Rain must stay out of the electronics bay on a drone. The bay is a flat aluminium tray under a plastic cover; we need the seal between them. Datum: the tray's middle, x to the right, y to the rear.

The cover's rim is 2.5 mm wide and stands 2 mm above the tray. Its outer edge runs through (185, -118), (212, -88), (212, 75) and (180, 120), and the same mirrored to the left. Four screw wells, 14 mm wide at the foot, stand on the tray at (±134, -103) and (±150, 102) and set that gap. The seal stays on the tray when the cover comes off for service. 200 a year.

The wells fix the gap at 2 mm, so the seal only has to fill it with a light, even pressure. Soft closed-cell EPDM foam sheet does that without bending the cover's rim between its four screws. Open-cell foam won't do: squeezed this little, it soaks up rain and lets it through. At 3 mm thick it is squeezed by a third.

I cut it as one closed frame, so there is no joint to leak. Its outer edge follows the rim. The band is 6 mm wide: the 2.5 mm rim lands on it with 3.5 mm to spare inside, and there is enough surface to glue it to the tray. The front wells begin 8 mm in from the edge, so the band passes them with 2 mm to spare and needs no screw holes.

Laser cutting needs no die, which suits 200 a year.

The model, in CadQuery:

```python
"""Cover gasket."""

import cadquery as cq

GASKET_T = 3
GASKET_W = 6
COVER_PLAN = [(185, -118), (212, -88), (212, 75), (180, 120)]


def both_sides(half):
    """The outline whose right half is given, from front to back."""
    return half + [(-x, y) for x, y in reversed(half)]


opening = (
    cq.Workplane("XY")
    .polyline(both_sides(COVER_PLAN))
    .close()
    .offset2D(-GASKET_W)
    .extrude(GASKET_T)
)

gasket = (
    cq.Workplane("XY")
    .polyline(both_sides(COVER_PLAN))
    .close()
    .extrude(GASKET_T)
    .cut(opening)
)

result = gasket
```
